Between a sonar transducer and the sea lies one layer, which must let sound through and keep water out. Datum: the housing's front plane, z toward its back, in mm.

- It covers an anodised aluminium housing: 158.5 across at z = 0 and 159 at z = 15, where it steps out to 186.7; then 189 at z = 82.
- The front includes a sounding face, 142 across, of plastic set in soft resin. Nothing may come between it and the covering, not even air.
- The back stays bare for bolts and cable.
- It passes 120 kHz with little loss, at up to 15.1 MPa.
- The instrument stands on this face on deck, and is knocked.
- Glued ceramics lie behind it, and must not be heated.
- 120 a year.

Air between skin and array would block the sound, so the skin is cast directly onto the primed housing and bonds to it. Polyurethane rubber carries sound much as water does and stands up to scraping on deck. A cold-curing grade spares the glued ceramics.

A weighed charge is poured into an open pot. The transducer, bolted under a lid, is lowered into it face down and tilted by 2°, since a level face would trap air on the flat pool. The rubber wets the face from one edge to the other; then the lid is brought level, and the rubber rises round the sides and drives the air out ahead of it.

The skin is 3 thick over face, step and sides, an even layer that follows the housing and ends flush with its bare back. The finished outside is 165 across at the step and 195 at the back.

The sides have 1° of draft so that the piece leaves the pot. The outer edges have R2, since a sharp rubber edge would tear first when the instrument is set down.

The model, in build123d:

```python
"""Transducer skin. z = 0 is its outer face, so the housing's front plane lies at z = 3; z runs toward the back."""

import math
from build123d import *

DISC_D = 195
DISC_H = 85
FACE_D = 165
STEP_H = 15
SKIN_T = 3
SKIN_DRAFT = 1
SKIN_CORNER = 2


def section(points):
    """Half section of a turned piece, from (radius, z) corners."""
    with BuildSketch(Plane.XZ) as half:
        Polygon(*points, align=None)
    return half.sketch


def corners_at(sketch, *places):
    return [v for v in sketch.vertices() if any(math.dist((v.X, v.Y), place) < 0.01 for place in places)]


def disc_outline(inset):
    """The stepped outside of a transducer from its face to its back, or the line that lies so far under it."""
    taper = math.tan(math.radians(SKIN_DRAFT))
    return [(FACE_D / 2 - inset - STEP_H * taper, inset), (FACE_D / 2 - inset, STEP_H + inset),
            (DISC_D / 2 - inset - (DISC_H - STEP_H - inset) * taper, STEP_H + inset), (DISC_D / 2 - inset, DISC_H)]


def make_transducer_envelope():
    outline = disc_outline(0)
    with BuildPart() as envelope:
        with BuildSketch(Plane.XZ) as half:
            Polygon((0, 0), *outline, (0, DISC_H), align=None)
            fillet(corners_at(half, *outline[:3]), SKIN_CORNER)
        revolve(axis=Axis.Z)
    return envelope.part


def make_transducer_core():
    """The housing with its array in place, as it stands in the mould."""
    with BuildPart() as core:
        revolve(section([(0, SKIN_T), *disc_outline(SKIN_T), (0, DISC_H)]), Axis.Z)
    return core.part


envelope, core = make_transducer_envelope(), make_transducer_core()
with BuildPart() as skin:
    add(envelope)
    add(core, mode=Mode.SUBTRACT)

result = skin.part
```
